- Push key for the control panel on a bottle-top lab burette. Two are used side by side, 18.6 mm apart, for power and pause.
- Datum: the inner rim of the housing's key tunnel; the key moves square to it.
- Tunnel: oval, 10.4 × 17.2 mm at the rim, narrowing 0.7 degrees per side toward the front. Its surround is 12.6 × 19.4 mm at the rim and stands 1 mm above the panel.
- Panel surface: 5.8 mm in front of the rim at the key's centre, leaning back 12 degrees. The key should stand a little proud and follow that slope.
- Switch: on the circuit board, with a 3.5 mm button whose face is 15.5 mm behind the rim. It clicks at 2.5 N and travels 0.3 mm. The key must not hold it down at rest.
- The key must not fall out forward. It goes in from behind before the board.
- Wet fingers, wiping with water or alcohol.
- 20,000 a year.

The switch sits far behind the panel, so the key is a cap with a long stem. The stem ends 15.2 mm behind the rim. That leaves 0.3 mm to the button, so moulding errors do not press it, and the full stroke is 0.6 mm.

The oval cap measures 10 × 16.8 mm at the rim, 0.2 mm clear of the tunnel all round, and tapers with it. Its front is cut parallel to the panel and stands 1.4 mm above it, 0.4 mm above the surround, so a finger finds it.

A flange 12.2 × 19 mm and 1.2 mm thick bears on the rim from behind. It keeps the key in, and the switch behind stops it dropping back, so no clip is needed.

The cap is hollow, with walls of 1.3 to 1.5 mm, because a solid one would sink at the face. The stem is a cross of ribs, because a solid one, 3.4 mm thick on a 1.5 mm face, would leave a sink mark there. The ribs are 0.9 mm thick at the face, 60% of its wall, and 0.5 mm at the tip. Across them the stem tapers from 3.4 to 2.9 mm, so that it leaves the mould.

PP slides easily in the tunnel and is not harmed by alcohol or dilute acid. It is injection moulded, parted at the flange.

The model, in FreeCAD:

```python
"""Key, at its height and depth in the housing: y runs to the back, z up.

The tunnel's inner rim lies at y = -28, the key's centre at x = 0, z = 140.6.
"""

import FreeCAD as App
import Part
from FreeCAD import Vector
from math import radians, tan

DRAFT = 0.7
FACE = App.Placement(Vector(0, -42, 102), App.Rotation(Vector(1, 0, 0), 90 - 12))
KEY_SPOTS = [(-9.3, 140.6), (9.3, 140.6)]
KEY_OVAL = (4.9, 8.3)
KEY_BACK = -28
KEY_FREE = 0.3  # between a key's stem and its switch
STEM_D = 3.4
STEM_RIBS = (0.9, 0.5)  # their thickness at the face, which a thicker root would sink, and at the tip
BOARD_Y = -6.6
BOARD_T = 1.6
SWITCH_H = 4.3


def post(d, start, end, at, draft=0):
    """A round post along y, d at its start and narrowing by its draft."""
    length = end - start
    return Part.makeCone(d / 2, d / 2 - length * tan(radians(draft)), length, at + Vector(0, start, 0), Vector(0, 1, 0))


def cross(d, ribs, start, end, at, draft=0):
    """Two crossed ribs within a post's outline, with their thickness at its start and end."""
    a, b = (t / 2 for t in ribs)
    length, foot = end - start, at + Vector(0, start, 0)
    upright = Part.makeWedge(-a, 0, -d, -d, -b, a, length, d, d, b, foot)
    level = Part.makeWedge(-d, 0, -a, -b, -d, d, length, a, b, d, foot)
    return upright.fuse(level).common(post(d, start, end, at, draft))


def oval(size, start, end, at, draft=0):
    """An elliptic post along y, with its half axes at its start."""
    ends = []
    for y in (start, end):
        a, b = (s - abs(y - start) * tan(radians(draft)) for s in size)
        center = at + Vector(0, y, 0)
        ellipse = Part.Ellipse(center + Vector(0, 0, b), center + Vector(a, 0, 0), center)
        ends.append(Part.Wire(ellipse.toShape()))
    if draft:
        return Part.makeLoft(ends, True, True)
    return Part.Face(ends[0]).extrude(Vector(0, end - start, 0))


def key_oval(at, grow, start, end, draft=0):
    return oval([a + grow for a in KEY_OVAL], start, end, at, draft)


def behind_face(shape, offset):
    """The part of a key's shape behind the face plane, moved out by offset."""
    space = Part.makeBox(20, 50, 30, Vector(-10, 15, offset - 30))
    space.Placement = FACE
    return shape.common(space)


at, tip = Vector(0, 0, KEY_SPOTS[0][1]), BOARD_Y - BOARD_T - SWITCH_H - KEY_FREE

part = behind_face(key_oval(at, 0.1, KEY_BACK, -40, DRAFT), 1.4)
part = part.fuse(key_oval(at, 1.2, KEY_BACK, KEY_BACK + 1.2))
part = part.cut(behind_face(key_oval(at, -1.2, KEY_BACK + 1.2, -40, DRAFT), -0.1))
part = part.fuse(cross(STEM_D, STEM_RIBS, -34.5, tip, at, DRAFT))

result = part.removeSplitter()
Part.show(result)
```
